A heavy beam-limiting jaw swings on an arc. This part lies flat on each side of the jaw and links it to its drive and guides.

Datum: the arc's centre, with 0° at the jaw's face.

- The jaw spans radius 214 to 285 mm and 0 to 20.5°.
- Guide rollers with 6 mm studs pass into the jaw at radius 255: 9° and 18°.
- Sliding pads with 5.96 mm stems sit at radius 240: 4° and 16.5°. They stand 2.5 mm proud.
- A measuring tape 10 mm wide is stuck on at radius 273, from 1° to 20.5°.
- Jaw to fixed track: 8.7 mm.
- The drive pinion has module 2.5, 18 teeth, 20°, and its axis at radius 307.5. As the jaw swings 17°, it meets this part from 20.5° to 37.5°.
- Peak torque about the centre: 170 N m.
- 400 a year.

The pinion works beyond the jaw's end, so the cheek needs a body on the jaw and a toothed tail past it. Both are one 6 mm plate of C45, which leaves 0.2 mm of play for the pads. It is cut, drilled, reamed, hobbed and hardened.

The teeth belong to a 228-tooth wheel. Only 14 are cut, from 18° to 40°. That covers the swing with more than one tooth over at each end.

Peak tooth force is 170 / 0.285 = 600 N. With the pinion at the tail's far end, this and the separating force bend the root by about 32 N m. The root section is 6 × 16.9 mm, so stress is near 110 MPa.

Rollers and pads share one hole size, 6.02 mm, so one reamer does all four. Both sides of a jaw use the same cheek, though only one is driven.

CAD program (CadQuery, mm):

```python
"""Inner jaw cheek. The origin is the arc's centre, midway between the jaw's sides, with 0° along +x; the cheek lies from z = 75 to 81."""

import math
import cadquery as cq


def sin(degrees):
    return math.sin(math.radians(degrees))


def cos(degrees):
    return math.cos(math.radians(degrees))


def polar(radius, degrees):
    return (radius * cos(degrees), radius * sin(degrees))


def level(z):
    return cq.Workplane("XY", origin=(0, 0, z))


PRESSURE_ANGLE, BACKLASH = 20, 0.06  # backlash in modules, off each tooth
JAW_MODULE, JAW_TEETH_FROM, JAW_TEETH_TO, CHEEK = 2.5, 17, 39.5, 6
JAW_ANGLE = 20.5
THRUST_PAD = 10
THRUST_INSET = 15
THRUST_AT = (4, 16.5)
FOLLOWER_AT = (9, 18)
STUD_FIT = 6.02  # KR16: the stud's first half is plain, and sits in a reamed hole
RIM, HALF, TRACK_R = 285, 75, 255


def tooth_gap(module, teeth):
    """The gap between two involute teeth, centred on +x."""
    pitch_r, involute = module * teeth / 2, lambda a: math.tan(a) - a
    base_r, root_r, tip_r = pitch_r * cos(PRESSURE_ANGLE), pitch_r - 1.25 * module, pitch_r + 1.05 * module
    at_pitch = module * (math.pi / 2 + BACKLASH) / (2 * pitch_r) - involute(math.radians(PRESSURE_ANGLE))
    flank = lambda r, side: polar(r, side * math.degrees(at_pitch + involute(math.acos(base_r / r))))
    middle_r = (2 * root_r + tip_r) / 3
    return (
        level(HALF)
        .moveTo(*flank(root_r, -1))
        .threePointArc(flank(middle_r, -1), flank(tip_r, -1))
        .lineTo(tip_r + module, 0)
        .lineTo(*flank(tip_r, 1))
        .threePointArc(flank(middle_r, 1), flank(root_r, 1))
        .close()
        .extrude(CHEEK)
    )


def sector(radii, angles):
    (inner, outer), (first, last) = radii, angles
    middle = (first + last) / 2
    return (
        level(HALF)
        .moveTo(*polar(inner, first))
        .lineTo(*polar(outer, first))
        .threePointArc(polar(outer, middle), polar(outer, last))
        .lineTo(*polar(inner, last))
        .threePointArc(polar(inner, middle), polar(inner, first))
        .close()
        .extrude(CHEEK)
    )


teeth = round(2 * RIM / JAW_MODULE)
pitch = 360 / teeth
first, last = (round(a / pitch) for a in (JAW_TEETH_FROM, JAW_TEETH_TO))

# Lies on the jaw's side, with a tail whose rim is toothed.
cheek = sector((TRACK_R - THRUST_INSET - THRUST_PAD, RIM - 2 * JAW_MODULE), (1, JAW_ANGLE)).union(
    sector((RIM - 20, RIM + JAW_MODULE), ((first + 0.5) * pitch, (last + 0.5) * pitch))
)

gap = tooth_gap(JAW_MODULE, teeth)
for k in range(first, last + 1):
    cheek = cheek.cut(gap.rotate((0, 0, 0), (0, 0, 1), (k + 0.5) * pitch))

followers = [polar(TRACK_R, a) for a in FOLLOWER_AT]
pads = [polar(TRACK_R - THRUST_INSET, a) for a in THRUST_AT]
bores = level(HALF).pushPoints(followers + pads).circle(STUD_FIT / 2).extrude(CHEEK)

result = cheek.cut(bores)
```
